Eight free-running wheels go into every set, 400,000 a year, four on each small toy car that turns into a robot. Each runs on a 2.5 mm steel journal whose axis is 12.5 mm above the floor, between a flat boss and a rivet head 5.9 mm away; the head is 4.2 mm across and 0.8 mm high, or, on one wheel of each car, a peened tail of 4.0 by 0.7 mm. The two rear wheels share one long rivet, 47 mm between head and tail, which slides freely in the legs; their bosses are 35.2 mm apart, so 5.9 mm is its middle position. Measured outward from the boss, the wheel may take up 9 mm, and the rivet head must not rub the walls of a chute that the car runs down at 1.2 m/s. A child can pull the wheel outward with 90 N.

PP runs on steel without grease and takes knocks. The bore is 2.75 mm, 0.25 mm over the journal, and the hub is 5.5 mm long, so the wheel keeps 0.4 mm of end play and spins freely after the rivet is closed.

The wheel is 25 mm across and 7.4 mm wide. Its hub ends 1.9 mm below the outer rim, and the rivet head lies in that recess: even with a front wheel pushed fully inward, the rim stands 0.7 mm proud of the head and meets the chute's wall first. The rear wheels set this width: the long rivet can also slide 0.4 mm outward, and its head then reaches 5.9 + 0.4 + 0.8 = 7.1 mm from the boss. A rim of 7 mm would leave the head 0.1 mm proud, to rub the wall; at 7.4 mm the rim still stands 0.3 mm beyond it. The hollow behind the rim follows it outward, so that the rim gets no thicker. With up to 0.8 mm of play at the rear, the wheel takes up 8.2 of the 9 mm. In the truck's crate the white robot stands so near the end wall that this rim would overlap it by 0.1 mm; the designer who places the robots is asked to stand it 0.5 mm further in.

A 90 N pull bears on the ring between the rivet's edge and the bore's chamfer, at worst under the 4.0 mm tail: 90 / 3.8 = 24 MPa, below PP's yield of about 30. Tread, web and hub are mostly 1.3 to 1.6 mm thick, so they cool evenly, with six small spokes on the web. The mould parts at the crown of the tread.

CAD program (build123d, mm):

```python
"""Car wheel. Its axis is Z, from the hub's inner face outward."""

import math
from build123d import *

CAR_WHEEL_R = 12.5
CAR_WHEEL_W = 7.0  # hub and web are measured from here
CAR_RIM_W = 7.4  # the rim stands beyond the rear rivet's head, even when that slides outward
CAR_WHEEL_BORE = 2.75
LEAD_IN = 0.3


def level(z):
    return Plane.XY.offset(z)


def outline(points, plane=Plane.XY, inset=0.0):
    """A face within a polygon whose corners may be rounded; inset moves all its sides inward."""
    if sum(a[0] * b[1] - a[1] * b[0] for a, b in zip(points, [*points[1:], points[0]])) < 0:
        points = points[::-1]
    corners = [Vector(*p[:2]) for p in points]
    inward = [Vector(0, 0, 1).cross((b - a).normalized()) for a, b in zip(corners, [*corners[1:], corners[0]])]
    turns = list(zip([inward[-1], *inward], inward))
    corners = [p + (m + n) / (1 + m.dot(n)) * inset for p, (m, n) in zip(corners, turns)]
    with BuildSketch() as sketch:
        Polygon(*corners, align=None)
        for p, corner, (m, n) in zip(points, corners, turns):
            if len(p) > 2:
                fillet(sketch.vertices().sort_by_distance(corner)[0], max(p[2] - math.copysign(1, m.cross(n).Z) * inset, 0.2))
    return plane * sketch.face()


def prism(points, plane, depth, draft=0.0, inset=0.0):
    """An outline drawn out from its plane; with draft it narrows on the way."""
    near = outline(points, plane, inset)
    if not draft:
        return Solid.extrude(near, plane.z_dir * depth)
    far = outline(points, plane.offset(depth), inset + abs(depth) * math.tan(math.radians(draft)))
    return Solid.make_loft([near.outer_wire(), far.outer_wire()], ruled=True)


def rect(u0, u1, v0, v1, r=None):
    return [(u, v, r) if r else (u, v) for u, v in ((u0, v0), (u1, v0), (u1, v1), (u0, v1))]


def turned(section, plane=Plane.XY):
    """A section of (radius, height) revolved about the plane's normal."""
    return plane * Solid.revolve(outline(section, Plane.XZ), 360, Axis.Z)


r, w, bore = CAR_WHEEL_R, CAR_WHEEL_W, CAR_WHEEL_BORE / 2
section = [(r - 0.15, 0.4), (r, w / 2), (r - 0.1, CAR_RIM_W, 1.2), (10.3, CAR_RIM_W), (9.4, w - 1.5), (3.6, w - 1.8), (3, w - 1.5), (bore + LEAD_IN, w - 1.5), (bore, w - 1.5 - LEAD_IN), (bore, LEAD_IN), (bore + LEAD_IN, 0),
           (2.7, 0), (2.8, w - 3.1), (10.3, w - 2.8), (r - 1.6, CAR_RIM_W - 2.2), (r - 1.45, 0.4)]
with BuildPart() as wheel:
    add(turned(section))
    add([prism(rect(2.8, 10, -0.6, 0.6), level(w - 2), 1.2, 5).rotate(Axis.Z, 60 * k) for k in range(6)])

result = wheel.part
```
